- Job: a servo motor hangs below a deck in a closed robot base. Two of these pieces, one each side, hold its plate at the right distance.
- Datum: the middle of the face against the deck, x along the piece.
- Deck: two M6 threads, 12 mm deep, at x = ±8.
- Motor plate: lies flat on the opposite face, exactly 47 mm away, and covers all of it. Two M5 screws clamp it at x = ±22, and it must slide along x while they are loose.
- Room: 62 mm along x and 22 mm across.
- Loads: the belt pulls the motor along x with up to 300 N (estimate), shared by the pair.
- Heat: each piece must lead about 25 W from the plate to the deck with less than 10 K across it.
- Quantity: 600 a year.

Heat makes this a solid block where posts would do for the load. At 60 × 20 mm and 47 mm high, 6061 passes 167 × 0.0012 / 0.047 = 4.3 W/K, so 25 W costs about 6 K. It stays bare, since a coating would only hinder the heat.

I mill it from flat bar, leaving the 20 mm width as the bar comes, and machine the two end faces to length.

The plate covers the top, so the M6 heads must disappear. They sit in counterbores 7 mm deep, which leaves them 1 mm below the surface. M6 × 50 screws then reach 10 mm into the deck. The M5 threads are 13 mm deep, outside the counterbores with 6 mm between.

Two M6 at about 9 kN give 2 × 9000 × 0.15 = 2700 N of friction, far above the belt's pull.

The model, in build123d:

```python
"""J1 motor rail."""

import functools
import math
from collections import namedtuple
from build123d import *

ROOF_SLOPE = 16
CHEEK_ANGLE = 43
UP = (Align.CENTER, Align.CENTER, Align.MIN)


def polar(r, degrees):
    return r * math.cos(math.radians(degrees)), r * math.sin(math.radians(degrees))


def circle_of(d, count, start=0.0, step=None):
    return [polar(d / 2, start + k * (step or 360 / count)) for k in range(count)]


def pairs(*points):
    return [(x, s * y) for x, y in points for s in ((1, -1) if y else (1,))]


def corners(x, y, centre=0.0):
    return pairs((centre - x, y), (centre + x, y))


def aside(function):
    """Lets a helper build in a builder of its own, so that nothing leaks into the piece that calls it."""
    @functools.wraps(function)
    def built(*args, **words):
        with BuildPart(mode=Mode.PRIVATE):
            return function(*args, **words)
    return built


def polygon(*points):
    return Face(Wire.make_polygon([(*p, 0) for p in points]))


def prism(plane, face, z0, z1):
    """A sketch extruded from z0 to z1 over its plane."""
    return Solid.extrude(plane.offset(z0) * face, plane.z_dir * (z1 - z0))


def turned(points, plane=Plane.XY):
    """A profile of (radius, z) revolved about the plane's normal."""
    return plane.location * Solid.revolve(Plane.XZ * polygon(*points), 360, Axis.Z)


Thread = namedtuple("Thread", "pitch core clear head key")
M = {3: Thread(0.5, 2.5, 3.4, 5.5, 2.5), 4: Thread(0.7, 3.3, 4.5, 7, 3), 5: Thread(0.8, 4.2, 5.5, 8.5, 4), 6: Thread(1, 5, 6.6, 10, 5), 8: Thread(1.25, 6.8, 9, 13, 6),
     10: Thread(1.5, 8.5, 11, 16, 8)}
LEAD = 0.5
Unit = namedtuple("Unit", "name ratio od flange pcd m body depth out_z in_z bore shaft out_d out_pcd out_n out_m in_d in_pcd in_m deep grams wall hole")
UNIT_32 = Unit("size 32, 100 to 1, 137 N m rated, 216 average, 333 peak, bore 36", 100, 147, 11, 132, 5, 115, 32.5, 25, 39.5, 36, 44, 97, 72, 12, 5, 54, 45, 4, (7.5, 4.5), (3000, 870, 380), 11, 56)
UNIT_25 = Unit("size 25, 80 to 1, 63 N m rated, 87 average, 137 peak, bore 29", 80, 115, 9, 102, 4, 90, 27.5, 21, 33.5, 29, 35, 76, 57, 12, 4, 42, 35.5, 3, (6, 4.5), (1500, 450, 210), 9, 44)
UNIT_20 = Unit("size 20, 50 to 1, 25 N m rated, 34 average, 56 peak, bore 21", 50, 95, 8, 84, 3, 74, 25.5, 19, 31.5, 21, 26, 62, 46, 8, 4, 34, 27.5, 3, (6, 6), (980, 285, 125), 9, 34)
UNIT_20_FLAT = Unit("flat size 20, 50 to 1, 17 N m rated, 24 average, 39 peak, 69 momentary, bore 21", 50, 90, 7, 82, 3, 72, 11, 20, 15, 21, 26, 62, 40, 12, 3, 34, 27.5, 3, (6, 6), (520, 235, 85), 7, 30)
Motor = namedtuple("Motor", "watts torque amps frame length flange pilot pcd m screws shaft shaft_length key key_from grams")
MOTOR_750 = Motor(750, 2.39, 4.2, 80, 138, 8, 70, 90, 6, 4, 19, 35, 6, 6, 2900)
MOTOR_400 = Motor(400, 1.27, 2.8, 60, 122, 8, 50, 70, 5, 4, 14, 30, 5, 6, 1550)
MOTOR_200 = Motor(200, 0.64, 1.5, 60, 102, 8, 50, 70, 5, 4, 14, 30, 5, 6, 1150)
MOTOR_100 = Motor(100, 0.32, 1.1, 40, 96, 7, 30, 46, 4, 2, 8, 25, 3, 6, 600)
Form = namedtuple("Form", "pitch back land tooth root corner depth hub flange blank")
HTD5 = Form(5, 1.17, 0.57, ((0.58, 1.94), (1.3, 1.3), (1.5, 0)), 1.56, 0.48, 2.16, 8, 1.5, 0.2)
HTD3 = Form(3, 0.8, 0.38, ((0.35, 1.15), (0.8, 0.75), (0.95, 0)), 0.9, 0.3, 1.28, 7.5, 1.2, 1.1)
Ring = namedtuple("Ring", "unit form teeth recess face collar")  # a pulley on a reducer's input; its teeth start collar behind the input's end
RING_32, RING_25 = Ring(UNIT_32, HTD5, 40, 4, 14, -4), Ring(UNIT_25, HTD5, 32, 4, 11, -4)
RING_20 = Ring(UNIT_20, HTD3, 40, 3, 9.5, 1.5)  # fits the flat unit too
Plate = namedtuple("Plate", "name thick slots m turn nose screw")
J4_SCREW_R, J4_CENTRES = 41.5, 55
J4_SCREWS = pairs(polar(J4_SCREW_R, 45), polar(J4_SCREW_R, 105))
RAIL, RAIL_Y, RAIL_TAPS, RAIL_SCREWS = (60, 20), 42, 22, 8  # length and width, from the belt's middle; its holes from its own middle
PLATE_80 = Plate("Motor plate 80", 6, circle_of(102, 4, CHEEK_ANGLE - ROOF_SLOPE), 5, CHEEK_ANGLE - ROOF_SLOPE, 58, "Plate screw M5")
PLATE_60 = Plate("Motor plate 60", 5, corners(22, 39), 5, 0, 33, "Plate screw M5")
PLATE_J1 = Plate("J1 motor plate", 8, corners(RAIL_TAPS, RAIL_Y), 5, 0, 33, "Long plate screw M5")
PLATE_40 = Plate("Motor plate 40", 6, [(x - J4_CENTRES, y) for x, y in J4_SCREWS], 4, 180, 93, "Plate screw M4")
Stage = namedtuple("Stage", "ring motor plate teeth belt width reach")  # teeth of motor pulley and belt; reach: motor flange to the belt's middle
STAGE = {"J1": Stage(RING_32, MOTOR_400, PLATE_J1, 32, 68, 9, 24.5), "J2": Stage(RING_32, MOTOR_750, PLATE_80, 36, 109, 12, 27.5),
         "J3": Stage(RING_25, MOTOR_400, PLATE_60, 32, 122, 9, 23), "J4": Stage(RING_20, MOTOR_100, PLATE_40, 24, 69, 8, 18.25),
         "J5": Stage(RING_20._replace(unit=UNIT_20_FLAT), MOTOR_200, PLATE_60, 40, 130, 9, 21.75)}
DECK_T = 12


def belt_z(stage):
    return -stage.ring.unit.in_z - stage.ring.collar - stage.ring.face / 2


def plate_depth(joint):
    """From the reducer's seat to the plate of a motor that lies behind the input."""
    stage = STAGE[joint]
    return stage.reach - belt_z(stage) - stage.plate.thick


Cut = namedtuple("Cut", "name kind plane points d depth")


def cutter(cut):
    r, depth = cut.d / 2, cut.depth
    if cut.kind == "tap":
        core, end = M[cut.d].core / 2, depth + 3 * M[cut.d].pitch
        return turned([(0, 0), (r, 0), (r, -depth), (core, -depth), (core, -end), (0, -end - core * math.tan(math.radians(20)))])
    if cut.kind == "ream":
        return turned([(0, 0), (r, 0), (r, -depth), (r - 0.1, -depth), (r - 0.1, -depth - 1), (0, -depth - 1 - (r - 0.1) * math.tan(math.radians(20)))])
    if cut.kind in ("blind", "mark"):
        return turned([(0, 0), (r, 0), (r, -depth), (0, -depth - r * math.tan(math.radians(20 if cut.kind == "blind" else 31)))])
    if cut.kind == "fit":
        return turned([(0, 0), (r + LEAD, 0), (r, -LEAD), (r, -depth), (0, -depth)])
    return turned([(0, 0), (r, 0), (r, -depth - 0.5 * (cut.kind == "thread")), (0, -depth - 0.5 * (cut.kind == "thread"))])


@aside
def arc_slot(points, width):
    """Round the origin, anticlockwise from the first point to the second."""
    a, b = (math.degrees(math.atan2(y, x)) for x, y in points)
    with BuildSketch() as sketch:
        SlotArc(Edge.make_circle(math.hypot(*points[0]), start_angle=a, end_angle=a + (b - a) % 360), width)
    return sketch.face()


def machine(cuts):
    """Takes the bores, holes and threads out of the piece that is being built."""
    for cut in cuts:
        if cut.kind == "groove":
            add(prism(cut.plane, arc_slot(cut.points, cut.d), -cut.depth, 0), mode=Mode.SUBTRACT)
        elif cut.kind not in ("pad", "back"):
            with Locations(*[cut.plane.location * Pos(*point) for point in cut.points]):
                add(cutter(cut), mode=Mode.SUBTRACT)


RAIL_H, RAIL_SINK = plate_depth("J1") - DECK_T, 7
RAIL_CUTS = [Cut("counterbores", "pocket", Plane.XY.offset(RAIL_H), circle_of(2 * RAIL_SCREWS, 2), 11, RAIL_SINK),
             Cut("screw holes", "drill", Plane.XY.offset(RAIL_H - RAIL_SINK), circle_of(2 * RAIL_SCREWS, 2), M[6].clear, RAIL_H - RAIL_SINK),
             Cut("motor plate screws", "tap", Plane.XY.offset(RAIL_H), circle_of(2 * RAIL_TAPS, 2), PLATE_J1.m, 13)]

with BuildPart() as rail:
    Box(*RAIL, RAIL_H, align=UP)
    machine(RAIL_CUTS)

result = rail.part
```
